When a wheel pair of the delivery robot reaches the top of its swing, a lever inside the tub strikes upward. Two rubber stops take the blow, and your part holds them.

It spans the tub between two 3 mm walls whose inner faces are 296 mm apart. Two M5 screws come through each wall, level with each other and 13 mm apart. The stops hang below, 94 mm either side of the middle. Each is 30 mm in diameter, with an M8 thread in its upper face. Each can receive 410 N straight up, both at once, over and over. It is dry inside. We build 20 robots a year, with one of these in each.

Two loads of 410 N, each 54 mm from a wall, bend the bar with 410 x 54 = 22 N m all along the middle. A flat bar of 6061, 25 x 12 mm, sawn to 296 mm, is enough.

I lay it flat. On edge, a 9 mm hole for the M8 screw would leave only 1.5 mm of metal each side; flat, it leaves 16 of the 25 mm. There the section modulus is 16 x 12² / 6 = 384 mm³ and the stress 58 MPa, about a fifth of yield, which suits repeated blows. The width also backs most of each 30 mm stop.

Each end has two M5 threads, 15 mm deep and 13 mm apart. The pair keeps the bar from turning when a stop is struck off centre. Sawing, drilling and tapping are all it needs.

The model, in build123d:

```python
"""Stop bar."""

import functools
import math
from build123d import *

SIDES = (-1, 1)  # left, right
FRAME_Y = 151
PLATE_T = 3
INNER_Y = FRAME_Y - PLATE_T
CLEAR = {3: 3.4, 4: 4.5, 5: 5.5, 6: 6.6, 8: 9}
CROSS_BAR, CROSS_BAR_PITCH, CROSS_BAR_THREAD = (25, 12), 13, 5  # flat bar from side to side, with two screws in each end
STOP_Y = 94
part = functools.cache


def outline(corners, grow=0):
    """A sketch through (x, y, radius) corners, grown by so much all round."""
    with BuildSketch() as sketch:
        points = [c[:2] for c in corners]
        turning = sum(a[0] * b[1] - a[1] * b[0] for a, b in zip(points, points[1:] + points[:1]))
        Polygon(*(points if turning > 0 else points[::-1]), align=None)
        for x, y, *radius in corners:
            if any(radius):
                fillet(sketch.vertices().sort_by_distance((x, y, 0))[0], radius[0])
        if grow:
            offset(amount=grow)
    return sketch.sketch


def section(outer, inner=()):
    """Half the section of a round piece, from its outer and inner lines."""
    return Plane.XZ * outline([*outer, *inner[::-1]])


def rod_holes(thread):
    """Thread and drill depth in the end of a rod."""
    return 3 * thread, 3 * thread + 3


@part
def tapped(diameter, thread, drill):
    """A blind tapped hole, down from z = 0."""
    core = (diameter - {3: 0.5, 4: 0.7, 5: 0.8, 6: 1, 8: 1.25}[diameter]) / 2
    with BuildPart() as hole:
        revolve(section([(0, 0), (diameter / 2, 0), (diameter / 2, -thread), (core, -thread), (core, -drill), (0, -drill - core * math.tan(math.radians(20)))]), Axis.Z)
    return hole.part


@part
def cross_bar():
    """Along z, with its width along x."""
    with BuildPart() as bar:
        Box(*CROSS_BAR, 2 * INNER_Y)
        for turn in (0, 180):
            with Locations(Rot(turn, 0, 0) * Pos(0, 0, INNER_Y)):
                with GridLocations(CROSS_BAR_PITCH, 0, 2, 1):
                    add(tapped(CROSS_BAR_THREAD, *rod_holes(CROSS_BAR_THREAD)), mode=Mode.SUBTRACT)
    return bar.part


@part
def make_stop_bar():  # lies flat, and carries the bogies' upper stops
    with BuildPart() as bar:
        add(cross_bar())
        with Locations(*[(0, 0, side * STOP_Y) for side in SIDES]):
            Cylinder(CLEAR[8] / 2, CROSS_BAR[1], rotation=(90, 0, 0), mode=Mode.SUBTRACT)
    return bar.part


result = make_stop_bar()
```
